Each of a robot's three wrist motors needs a body that holds its stator, rear bearing and brake on one axis, inside a pocket 60.2 mm wide, so 750 are made a year. Behind the motor's mounting face, the front flange fills the first 6 mm and its 50 mm spigot 2 more; the stator, 50 mm across, lies from 14 to 36 mm, with windings 45.6 mm across that reach back to 41 mm; the rear bearing, 8 x 19 x 6, starts at 41 mm with a 1 mm spring washer behind it; the brake, 48 mm across and 14 high, sits at 50 mm on three M2.5 screws on a 42 mm circle, and a cap closes the end at 73 mm. The flange has four M2.5 screws and the cap three, each set evenly spaced on a 55 mm circle, a 4.5 mm lead must pass to the rear through the brake's own 5 mm hole, which lies 19.25 mm off the axis, midway between two of the brake's screws, and the brake holds 1.3 N m.

Torque is small here; what matters is that rotor and stator share an axis. So the body is turned from one billet of 6061, with the stator bore and the bearing seat cut in the same chucking.

The outside is 60 mm, all that the pocket allows. The stator bore is 50.05 mm, which leaves a film for adhesive, and ends at a 47 mm shoulder that sets the stator's depth and clears the windings. The wall left is 5 mm, just enough for M2.5 threads down its middle.

An 8 mm cross wall separates motor and brake. It holds the 19 mm bearing seat, 6 mm deep, for the washer and most of the bearing, with a 2 mm lip behind. The brake's three screws thread through the same wall, and a 5 mm hole near its rim takes the lead. Behind it a 50 mm bore gives the brake 1 mm all round.

The model, in build123d:

```python
"""Wrist motor housing."""

import math
from build123d import *

THREAD = {2.5: (0.45, 2.05, 2.9, 4.5, 2), 3: (0.5, 2.5, 3.4, 5.5, 2.5), 4: (0.7, 3.3, 4.5, 7, 3), 5: (0.8, 4.2, 5.5, 8.5, 4),
          6: (1, 5, 6.6, 10, 5), 8: (1.25, 6.8, 9, 13, 6), 10: (1.5, 8.5, 11, 16, 8)}
WRIST_MOTOR = dict(od=60, square=60, corner=4, flange=6, mount=25, bolt=3, stator=50, gap=34, stack=22, coil=5, bore=26, bearing=(8, 19, 6),
                   wall=42, brake=(48, 14), brake_pcd=42, length=76, screw=2.5, pcd=55, shaft=7, out=35, lead=4.5, cap_lead=15, pilot=(30, 14), wave=(0.2, 1.5))
MOTOR_SPIGOT = 2
MOTOR_CAP = 3
LEAD_ANGLE = 45
LEAD_HOLE = 10


def polar(r, angle, about=(0, 0)):
    return about[0] + r * math.cos(math.radians(angle)), about[1] + r * math.sin(math.radians(angle))


def circle_of(pcd, count, start=0):
    return [polar(pcd / 2, start + 360 * k / count) for k in range(count)]


FLIP = Rot(180, 0, 0)
ALONG_X = Rot(0, 90, 0)
DOWN = (Align.CENTER, Align.CENTER, Align.MAX)


def bored(d, deep):
    Cylinder(d / 2, deep, align=DOWN, mode=Mode.SUBTRACT)


def tapped(d, deep):
    """A blind thread, with its tap drill two pitches deeper."""
    bored(d, deep)
    bored(THREAD[d][1], deep + 2 * THREAD[d][0])


def on(place, points):
    return Locations(*[place * Pos(*p) for p in points])


def top(z):
    return Pos(0, 0, z)


def under(z, points):
    """Places on a face that looks down."""
    return Locations(*[Pos(*p, z) * FLIP for p in points])


def broken(profile, edge=0.5):
    """A turned outline of (diameter, z) as (radius, z), its square outside corners chamfered."""
    points = [Vector(d / 2, z) for d, z in profile]
    turn = math.copysign(1, sum(a.cross(b).Z for a, b in zip(points, points[1:] + points[:1])))
    out = []
    for a, p, b in zip(points[-1:] + points, points, points[1:] + points[:1]):
        room = min((a - p).length, (b - p).length)
        square = abs((a - p).normalized().dot((b - p).normalized())) < 0.01
        if edge and p.X > 0 and square and turn * (p - a).cross(b - p).Z > 0 and room >= 2.4 * edge:
            out += [p + (a - p).normalized() * edge, p + (b - p).normalized() * edge]
        else:
            out.append(p)
    return [(p.X, p.Y) for p in (out if turn > 0 else out[::-1])]


def turned(profile, edge=0.5, mode=Mode.ADD):
    with BuildSketch(Plane.XZ) as half:
        Polygon(*broken(profile, edge), align=None)
    revolve(half.sketch, axis=Axis.Z, mode=mode)


def motor_levels(m):
    """Depths behind the flange's face: the stack's two ends, the brake's seat, the cap."""
    stack = m["flange"] + MOTOR_SPIGOT + 1 + m["coil"]
    return stack, stack + m["stack"], m["wall"] + m["bearing"][2] + 2, m["length"] - MOTOR_CAP


def lead_way(m):
    return m["brake"][0] / 2 - m["lead"] / 2 - 2.5, 0


def side_lead(m):
    return Rot(0, 0, LEAD_ANGLE) * Pos(m["od"] / 2, 0, -m["side_lead"]) * ALONG_X


m = WRIST_MOTOR

_, stack_end, brake, cap = motor_levels(m)
_, outside, width = m["bearing"]
room, glued = m["brake"][0] + 2, m["stator"] + 0.05
with BuildPart() as housing:
    turned([(glued, -m["flange"]), (m["od"], -m["flange"]), (m["od"], -cap), (room, -cap), (room, -brake), (outside - 5, -brake), (outside - 5, -m["wall"] - width),
            (outside, -m["wall"] - width), (outside, -m["wall"]), (m["stator"] - 3, -m["wall"]), (m["stator"] - 3, -stack_end), (glued, -stack_end)], 0.3)
    with on(top(-m["flange"]), circle_of(m["pcd"], 4, 22.5)):
        tapped(m["screw"], 9)
    with under(-cap, circle_of(m["pcd"], 3, 60)):
        tapped(m["screw"], 8)
    with under(-brake, circle_of(m["brake_pcd"], 3, 60)):
        bored(m["screw"], brake - m["wall"])
    with under(-brake, [lead_way(m)]):  # way for the winding's leads
        bored(m["lead"] + 0.5, brake - m["wall"])
    if "side_lead" in m:
        with Locations(side_lead(m)):
            bored(LEAD_HOLE, (m["od"] - room) / 2 + 2)

result = housing.part
```
